You are designing the replaceable working face over one radial pole of a magnetic chuck. Radii are from the chuck's centre, heights from the pole's top.

The pole is 70 mm wide out to 482.5 mm radius, and narrows inside 242 mm to 32 mm at 135 mm. It has M8 threads at radius 150 on the axis, and at 300 and 465 mm, 25 mm either side. The steel body around it is level with its top; stay 5 mm away from that. Identical neighbours sit at 20°, with 8 mm or more between.

Work lies on the face from 125 to 500 mm radius. Supports slide along it on DIN 508 T-nuts, size 10, entered from the rim and clamped with 15 kN over 48 mm of length. The nut's inner end must reach 169 mm radius. An M4 cross screw with a lock nut at 490 mm stops it outward. Height limit 30 mm. The face is reground in service, in coolant. 720 a year.

Flux passes straight through this part, so it is S235, milled from flat bar with a T-slot cutter. The underside is ground singly; the tops are ground as a set once fitted, which brings all eighteen level.

A 5 mm foot has the pole's own outline. Above it the rail spreads to 80 mm and reaches from 125 to 500 mm radius, so its ends hang over the body with 5 mm of air beneath. Neighbours keep 10 mm apart.

The slot follows DIN 650: a 10 mm throat between lips 10 mm thick, and a head space of 17 × 8 mm. At 15 kN the lips see about 16 N/mm² in shear (15,000 / (2 × 48 × 10)). With 25 mm of height, 7 mm of steel is left below the slot, but only 2 mm beyond the foot. It is open at the rim and ends round inside, which stops the nut.

Five screw heads sit 1.5 mm under the face, which allows regrinding. The stop screw's hole enters from one side, counterbored to hide its head.

The part in OpenSCAD (millimetres):

```openscad
// Rail.

$fn = 96;
eps = 0.01;

BODY_R = 500;
POLES = 18;
PITCH = 360 / POLES;
BOSS_R = 127.5;
POCKET_END = 490;
POCKET_W = 85;
BORDER = 7.5;  // resin between pole and body
POLE_FROM = BOSS_R + BORDER;
POLE_TO = POCKET_END - BORDER;
POLE_W = POCKET_W - 2 * BORDER;
M8_HOLE = 9;
M8_BORE = 15;
M8_SINK = 9.5;
RAIL_FROM = 125;
RAIL_W = 80;
RAIL_H = 25;
RAIL_FOOT = 5;
RAIL_GAP = 10;
RAIL_CORNER = 2;
RAIL_EDGE = 0.8;
RAIL_SCREWS = [[150, 0], [300, -25], [300, 25], [465, -25], [465, 25]];
// DIN 650 T-slot 10
SLOT_W = 10;
SLOT_LIP = 10;
SLOT_HEAD_W = 17;
SLOT_HEAD_H = 8;
SLOT_FROM = 169.5;
// ejection stop: an M4 screw from the side and its lock nut in the slot
STOP_X = 490;
STOP_Z = 19;
STOP_BORE = 8;
STOP_SINK = 6;
M4_HOLE = 4.5;

ARC_STEPS = 24;

// Corners of a bar that tapers inward, so that it keeps a gap to its neighbours.
function sector_bar(start, end, width, gap) =
    let (
        half = PITCH / 2,
        tip = start * tan(half) - gap / 2 / cos(half),
        knee = (width / 2 + gap / 2 / cos(half)) / tan(half)
    )
    [[start, -tip], [knee, -width / 2], [end, -width / 2],
     [end, width / 2], [knee, width / 2], [start, tip]];

function arc(centre, r, from, to) =
    [for (i = [0:ARC_STEPS])
        let (a = from + (to - from) * i / ARC_STEPS)
        centre + r * [cos(a), sin(a)]];

// An arc without its end points.
function inner_arc(r, from, to) =
    let (points = arc([0, 0], r, from, to))
    [for (i = [1:ARC_STEPS - 1]) points[i]];

// Outline of the rail, counterclockwise, moved inward by inset.
function rail_plan(inset = 0) =
    let (
        half = PITCH / 2,
        r = RAIL_CORNER - inset,
        r_in = RAIL_FROM + RAIL_CORNER,
        r_out = BODY_R - RAIL_CORNER,
        a_in = half - asin((RAIL_GAP / 2 + RAIL_CORNER) / r_in),
        a_out = asin((RAIL_W / 2 - RAIL_CORNER) / r_out),
        knee = sector_bar(RAIL_FROM, BODY_R, RAIL_W - 2 * inset, RAIL_GAP + 2 * inset)[4],
        side = concat(
            arc(r_out * [cos(a_out), sin(a_out)], r, a_out, 90),
            [knee],
            arc(r_in * [cos(a_in), sin(a_in)], r, 90 + half, 180 + a_in)
        )
    )
    concat(
        side,
        inner_arc(RAIL_FROM + inset, a_in, -a_in),
        [for (i = [len(side) - 1:-1:0]) [side[i][0], -side[i][1]]],
        inner_arc(BODY_R - inset, -a_out, a_out)
    );

module pole_plan() {
    bar = sector_bar(POLE_FROM, POLE_TO, POLE_W, 2 * BORDER);
    hull() {
        offset(r = RAIL_CORNER) offset(delta = -RAIL_CORNER) polygon(bar);
        // the knees stay sharp
        polygon([bar[1], bar[4], [POLE_TO - RAIL_CORNER, 0]]);
    }
}

// Upper part of the rail, with its top edge chamfered.
module rail_body() {
    outline = rail_plan();
    top = rail_plan(RAIL_EDGE);
    n = len(outline);
    polyhedron(
        points = concat(
            [for (p = outline) [p[0], p[1], RAIL_FOOT]],
            [for (p = outline) [p[0], p[1], RAIL_H - RAIL_EDGE]],
            [for (p = top) [p[0], p[1], RAIL_H]]
        ),
        faces = concat(
            [[for (i = [0:n - 1]) i]],
            [for (k = [0, n], i = [0:n - 1])
                let (j = (i + 1) % n)
                [k + i, k + n + i, k + n + j, k + j]],
            [[for (i = [n - 1:-1:0]) 2 * n + i]]
        )
    );
}

// Chamfer of a round opening in the top face.
module top_edge(r) {
    translate([0, 0, RAIL_H - RAIL_EDGE])
        cylinder(h = RAIL_EDGE + eps, r1 = r, r2 = r + RAIL_EDGE + eps);
}

// Stretches a round cutter along the slot and out of the end of the rail.
module along_slot() {
    hull()
        for (x = [SLOT_FROM, BODY_R + SLOT_HEAD_W])
            translate([x, 0, 0]) children();
}

module t_slot() {
    along_slot()
        translate([0, 0, RAIL_H - SLOT_LIP - eps])
            cylinder(h = SLOT_LIP + 2 * eps, d = SLOT_W);
    along_slot()
        translate([0, 0, RAIL_H - SLOT_LIP - SLOT_HEAD_H])
            cylinder(h = SLOT_HEAD_H, d = SLOT_HEAD_W);
    along_slot() top_edge(SLOT_W / 2);
}

module rail_screw() {
    translate([0, 0, -eps]) cylinder(h = RAIL_H, d = M8_HOLE);
    translate([0, 0, RAIL_H - M8_SINK]) cylinder(h = M8_SINK + eps, d = M8_BORE);
    top_edge(M8_BORE / 2);
}

module stop_screw() {
    translate([0, 0, -eps]) {
        cylinder(h = RAIL_W / 2 + eps, d = M4_HOLE);
        cylinder(h = STOP_SINK + eps, d = STOP_BORE);
    }
}

difference() {
    union() {
        linear_extrude(RAIL_FOOT + eps) pole_plan();
        rail_body();
    }
    t_slot();
    for (p = RAIL_SCREWS)
        translate(p) rail_screw();
    translate([STOP_X, -RAIL_W / 2, STOP_Z]) rotate([-90, 0, 0]) stop_screw();
}
```
